This part holds the small gear motor that turns the torch lifter's screw, and it must keep motor and screw in line.

It is fixed to the front of an 8 mm upright back plate, inside a sheet cover 89 mm wide that leaves 76.5 mm of depth. The screw's axis is 23 mm in front of the back plate and 22 mm left of centre.

The motor stands on top. It is 36 mm in diameter, with a centring boss 22 mm wide and 2.5 mm deep and four M3 threads on a 28 mm circle, and it gives 0.2 N m. A 20 mm coupling comes up from below and ends 8 mm under the motor's face. The screw's thrust is taken elsewhere. Two 3 mm switch leads run up the back plate, 20 and 25 mm right of centre. Dust gets in despite the cover. We make 60 a year.

Alignment decides this part, since 0.2 N m loads nothing. I mill it from 6061, 10 mm thick, 89 wide and 76 deep, so it fills the cover's section and also supports its sides.

One 22 mm bore does two jobs: from above it centres the motor's boss, and from below it gives the coupling's end 1 mm of air all round. Four 3.4 mm holes on the 28 mm circle take screws from underneath.

The rear edge has two M5 threads, 36 mm to each side, which pull the plate against the back. Screws alone would let it shift in their clearance, so two 4 mm dowel holes lie between them. They are reamed together with the back plate after the bores have been lined up on a test bar, and the pieces stay together as a set.

A rounded notch in the rear edge, 12 wide and 8 deep, passes both switch leads. The plate is black anodised.

The part in CadQuery (millimetres):

```python
"""Motor plate. Its underside is z = 0 and its centre line x = 0; the front of the back plate is y = -62, and the cover's front lies toward -y."""

import cadquery as cq

SIDES = (-1, 1)
PITCH = {2: 0.4, 3: 0.5, 4: 0.7, 5: 0.8, 6: 1.0, 8: 1.25, 10: 1.5, 12: 1.75}
CLEAR = {3: 3.4, 4: 4.5, 5: 5.5, 6: 6.6, 8: 9.0, 10: 11.0, 12: 13.5}
BLOCK_H = 42
PLATE_T = 12
PLATE_FACE = -BLOCK_H - PLATE_T
LIFT_W = 92
LIFT_D = 86
LIFT_COVER_T = 1.5
LIFT_BACK_T = 8
LIFT_IN = LIFT_W - 2 * LIFT_COVER_T
LIFT_BACK, LIFT_FRONT = PLATE_FACE - LIFT_BACK_T, PLATE_FACE - LIFT_D + 2
MOTOR_PLATE = (950, 10)
LIFT_EDGE_HOLE_X, LIFT_LEAD_X = 36, 22
LIFT_PIN = 4
LIFT_PIN_X = (-24, 8)
LIFT_PIN_DEPTH = 7.5
SCREW_AT = (-22, -85)
SCREW_WAY = 22

t = MOTOR_PLATE[1]


def back_hole(x, d, depth, core, core_depth):
    """A stepped blind hole from the back edge that ends in the drill's point."""
    return (
        cq.Workplane("XY", origin=(x, LIFT_BACK, t / 2))
        .polyline([
            (0, 0),
            (d / 2, 0),
            (d / 2, -depth),
            (core / 2, -depth),
            (core / 2, -core_depth),
            (0, -core_depth - 0.3 * core),
        ])
        .close()
        .revolve(360, (0, 0), (0, 1))
    )


def tapped(x, m, depth):
    """Blind threads; the core hole goes two pitches deeper."""
    return back_hole(x, m, depth, round(m - PITCH[m] + 0.01, 1), depth + 2 * PITCH[m])


plate = (
    cq.Workplane("XY")
    .polyline([
        (-LIFT_IN / 2, LIFT_FRONT),
        (LIFT_IN / 2, LIFT_FRONT),
        (LIFT_IN / 2, LIFT_BACK),
        (LIFT_LEAD_X + 6, LIFT_BACK),
        (LIFT_LEAD_X + 6, LIFT_BACK - 8),
        (LIFT_LEAD_X - 6, LIFT_BACK - 8),
        (LIFT_LEAD_X - 6, LIFT_BACK),
        (-LIFT_IN / 2, LIFT_BACK),
    ])
    .close()
    .extrude(t)
    .edges("|Z").edges("<Y").fillet(3)
)

# round the inner corners of the lead way
plate = (
    plate.edges("|Z")
    .edges(cq.selectors.BoxSelector(
        (LIFT_LEAD_X - 7, LIFT_BACK - 9, -1),
        (LIFT_LEAD_X + 7, LIFT_BACK - 7, t + 1),
    ))
    .fillet(4.5)
)

for s in SIDES:
    plate = plate.cut(tapped(s * LIFT_EDGE_HOLE_X, 5, 10))
for x in LIFT_PIN_X:
    plate = plate.cut(back_hole(x, LIFT_PIN, LIFT_PIN_DEPTH - 0.5, LIFT_PIN - 0.2, LIFT_PIN_DEPTH))

# the screw's way and the motor's holes around it
result = (
    plate.faces(">Z").workplane(origin=(*SCREW_AT, t))
    .hole(SCREW_WAY)
    .faces(">Z").workplane(origin=(*SCREW_AT, t))
    .polarArray(14, 45, 360, 4)
    .hole(CLEAR[3])
)
```
